Between the glass of a touch screen and the bezel in front of it there is a 2 mm gap, fixed by the bezel's screw bosses. Seal it, so that disinfectant wiped over the screen can't run into the cabinet below.

Measured from the window's centre, the bezel's window is 182 mm wide and 130 mm high. Its sides are shallow arcs of 227.5 mm radius, its top and bottom arcs of 455 mm, and its corners have a 36 mm radius. The glass behind it is 190 × 136 mm. The seal must not show in the window, and must press lightly enough not to disturb the touch panel. It goes onto the bezel before the screen does. We need 100 a year.

A soft frame that follows the window seals the gap with little force on the glass. I choose closed-cell foam, which doesn't soak up liquid, with an adhesive face so that it stays on the bezel while the screen is fitted.

The foam is 3 mm thick when free. In the 2 mm gap it is squeezed by a third, so it still touches where the bezel is slightly out of flat.

The inner edge runs 1 mm outside the window's outline, which makes the opening 184 × 132 mm. On the outline itself it would have no margin: squeezed foam bulges, and a frame stuck on 0.5 mm off centre would show by that much in the window. The frame is 3 mm wide, which brings its height to 138 mm at the middle, 2 mm more than the glass. So at the middle of top and bottom the foam hangs 1 mm over the glass, and the other 2 mm of its width still seal. A wider frame would only hang over further there. Laser cutting from sheet follows the arcs without a die, which 100 pieces a year would hardly repay.

CAD program (CadQuery, mm):

```python
"""Screen gasket."""

import cadquery as cq

WINDOW = (91, 65, 36)
SCREEN_FOAM = (3, 2)
SCREEN_FOAM_WIDTH = 3
SCREEN_FOAM_MARGIN = 1  # from the window's outline to the foam, so that it doesn't show


def cushion(half_x, half_y, corner, thickness, inset=0):
    """The window's outline: four shallow arcs with round corners. A negative inset widens it."""
    shape = cq.Workplane("XY").rect(3 * half_x, 3 * half_y).extrude(thickness)
    for way, half, radius in (((1, 0), half_x, 2.5 * half_x), ((0, 1), half_y, 7 * half_y)):
        for side in (1, -1):
            shift = side * (half - radius)
            disc = (
                cq.Workplane("XY")
                .center(way[0] * shift, way[1] * shift)
                .circle(radius - inset)
                .extrude(thickness)
            )
            shape = shape.intersect(disc)
    return (
        shape.edges("|Z")
        .filter(lambda e: abs(e.Center().x) > 1 and abs(e.Center().y) > 1)
        .fillet(corner - inset)
    )


thickness = SCREEN_FOAM[0]
outside = cushion(*WINDOW, thickness, -SCREEN_FOAM_MARGIN - SCREEN_FOAM_WIDTH)
inside = cushion(*WINDOW, thickness, -SCREEN_FOAM_MARGIN)

result = outside.cut(inside)
```
